This is the front half of a robot's left thigh. It ties the hip drive to the knee drive. Positions are outward / down from the hip's centre, in mm.

- M3 threads in side members: -40.2 and 82, each at 71 and 101.7.
- In the hip motor, which ends 147 down: -3, 21, 33, 57 at 101.7. In a stiffening bar: the same at 71.
- In the knee drive, which starts 273 down: -21, -3, 33, 57 at 282 and 318.
- The rear half lies 54 mm behind. Its side walls reach to mid-depth at -30 (185 to 240 down) and 66 (152 to 269 down).
- Splice blocks inside that seam have M3 threads 6 mm in front of it: at -30, 198.5 and 226.5 down; at 66, 158, 186, 235 and 263 down.
- The knee bends it with up to 75 N m.
- Air should reach the motors.
- 20 a year.

Between the two drives lie 126 mm without any frame, so this sheet is the frame there. I laser-cut it from 3.04 mm 5052 and bend it on the brake. 5052 takes the inside radius of one thickness.

The web is 135 mm wide at the hip, to reach both side members, and 96 mm below. Two walls fold back to just short of mid-depth, where the splices tie them to the rear half. Their screws are countersunk, so the heads stay flush and draw both halves into line. Slits at the wall ends keep the bends from tearing.

For air, a tab 42 mm wide is cut free on three sides and pushed in by 14 degrees, which opens a scoop 14 mm deep. Where a bend slit lies beside it, 38 mm of web is left. The knee's 75 N m pulls one web and presses the other with 75 / 0.057 = 1.3 kN, or 11 MPa there.

CAD program (CadQuery, mm):

```python
"""Thigh front left. Half of the thigh's box; the web lies on the servos with z = 0, and the walls reach in below it.
The hip's centre is at x = y = 0, and y runs down. In the sketches x runs outward; the mirror at the end turns that round, so on the finished part x runs inward."""

import math
import cadquery as cq

THIGH = 300
T3 = 3.04
T6 = 6.35
CLEAR = {3: 3.4}
COUNTERSINK = {3: 6.72}  # ISO 10642
SIDE, ROW, STATIONS, CASE_END = 54, 18, (34, 46, 58, 70, 82, 94, 112), 28
HALF = SIDE / 2
IDLER_GAP = 2
BELT_CENTRES = 119.7  # the 280 mm belt slips on slack, and the roller takes up 0.2 to 1.2 mm
BELT_CASE = 27
BELT_FACE = CASE_END + BELT_CASE
BELT_ROWS = (71, BELT_CENTRES - ROW)  # from the joint along the limb
BELT_ROW_AT = 47


def grid(xs, ys):
    return [(x, y) for x in xs for y in ys]


def polar(radius, angle):
    return radius * math.cos(math.radians(angle)), radius * math.sin(math.radians(angle))


def oblong(x0, x1, y0, y1, radius=2):
    return (
        cq.Workplane("XY")
        .center((x0 + x1) / 2, (y0 + y1) / 2)
        .rect(abs(x1 - x0), abs(y1 - y0))
        .extrude(T3)
        .edges("|Z")
        .fillet(radius)
    )


CHEEK_T = 8
BLOCK = HALF + CHEEK_T  # crossed axes to the second servo's flange
KNEE_FACE = BLOCK + 2 * CASE_END
INNER_FACE = -BLOCK - IDLER_GAP
INNER_EDGE, OUTER_EDGE = INNER_FACE - T6, BLOCK + BELT_FACE
INNER_ROW, OUTER_ROW = INNER_FACE - T6 / 2, BLOCK + BELT_ROW_AT
MOTOR_COLUMNS = [KNEE_FACE - STATIONS[k] for k in (0, 2, 3, 5)]
KNEE_HOLES = grid([KNEE_FACE - STATIONS[k] for k in (0, 2, 5, 6)], [THIGH - ROW, THIGH + ROW])
BROW_HOLES, BROW_W = grid(MOTOR_COLUMNS, BELT_ROWS[:1]), 10
THIGH_FRONT_HOLES = grid((INNER_ROW, OUTER_ROW), BELT_ROWS) + grid(MOTOR_COLUMNS, BELT_ROWS[1:])
THIGH_IN, THIGH_OUT = -30, 66
THIGH_WALLS = {THIGH_IN: (185, 240), THIGH_OUT: (152, 269)}  # the inner wall leaves room for the cables
SPLICE_L = 40
SPLICE_Z = 6 - HALF
SPLICE_HOLES = [(-14, 0), (14, 0)]
SPLICES = [
    (THIGH_IN, sum(THIGH_WALLS[THIGH_IN]) / 2),
    (THIGH_OUT, THIGH_WALLS[THIGH_OUT][0] + SPLICE_L / 2),
    (THIGH_OUT, THIGH_WALLS[THIGH_OUT][1] - SPLICE_L / 2),
]
SCOOP_W, SCOOP_TOP, SCOOP_ROOT, SCOOP_ANGLE, SLIT = 42, 183, 240, 14, 3.2

top, step = BELT_ROWS[0] - BROW_W / 2, 110
middle, depth = (THIGH_IN + THIGH_OUT) / 2, HALF - 0.3

channel = (
    cq.Workplane("XY")
    .polyline([
        (INNER_EDGE - 1.5, top), (OUTER_EDGE, top), (OUTER_EDGE, step), (THIGH_OUT, step + 3),
        (THIGH_OUT, THIGH + HALF - 3), (THIGH_IN, THIGH + HALF - 3), (THIGH_IN, step + 3), (INNER_EDGE - 1.5, step),
    ])
    .close()
    .extrude(T3)
    .edges("|Z")
    .fillet(2)
)

# the inside radius of each bend is one thickness
for edge, (start, end) in THIGH_WALLS.items():
    out = math.copysign(1, edge)
    root = edge - out * 3 * T3
    bend = edge - out * 2 * T3
    inside = edge - out * T3
    channel = channel.cut(oblong(root, edge + out * T3, start - SLIT, end + SLIT, 1))  # bend reliefs
    wall = (
        cq.Workplane("XZ", origin=(0, start, 0))
        .moveTo(root, T3)
        .lineTo(bend, T3)
        .tangentArcPoint((edge, -T3), relative=False)
        .lineTo(edge, -depth)
        .lineTo(inside, -depth)
        .lineTo(inside, -T3)
        .tangentArcPoint((bend, 0), relative=False)
        .lineTo(root, 0)
        .close()
        .extrude(start - end)
    )
    channel = channel.union(wall)

for edge, down in SPLICES:
    face = cq.Plane(origin=(edge, down, SPLICE_Z), xDir=(0, 1, 0), normal=(math.copysign(1, edge), 0, 0))
    channel = (
        channel.copyWorkplane(cq.Workplane(face))
        .pushPoints(SPLICE_HOLES)
        .cskHole(CLEAR[3], COUNTERSINK[3], 90, depth=T3)
    )

# air scoop: a tab cut free on three sides and pushed in
channel = channel.cut(
    oblong(middle - SCOOP_W / 2 - SLIT, middle + SCOOP_W / 2 + SLIT, SCOOP_TOP - SLIT, SCOOP_ROOT + 4, 1)
)
run, drop = polar(SCOOP_ROOT - SCOOP_TOP, SCOOP_ANGLE)
cos, sin = polar(1, SCOOP_ANGLE)
bend = SCOOP_ROOT + 1.5 * T3 * math.tan(math.radians(SCOOP_ANGLE / 2))
tip_y, tip_z = SCOOP_ROOT - run, T3 / 2 - drop
scoop = (
    cq.Workplane("YZ", origin=(middle - SCOOP_W / 2, 0, 0))
    .moveTo(SCOOP_ROOT + 4, T3)
    .lineTo(bend, T3)
    .tangentArcPoint((bend - 2 * T3 * sin, -T3 + 2 * T3 * cos), relative=False)
    .lineTo(tip_y - T3 / 2 * sin, tip_z + T3 / 2 * cos)
    .lineTo(tip_y + T3 / 2 * sin, tip_z - T3 / 2 * cos)
    .lineTo(bend - T3 * sin, -T3 + T3 * cos)
    .tangentArcPoint((bend, 0), relative=False)
    .lineTo(SCOOP_ROOT + 4, 0)
    .close()
    .extrude(SCOOP_W)
)
channel = channel.union(scoop)

holes = (
    cq.Workplane("XY")
    .pushPoints(KNEE_HOLES + THIGH_FRONT_HOLES + BROW_HOLES)
    .circle(CLEAR[3] / 2)
    .extrude(T3)
)
channel = channel.cut(holes)

result = channel.mirror("YZ")
```
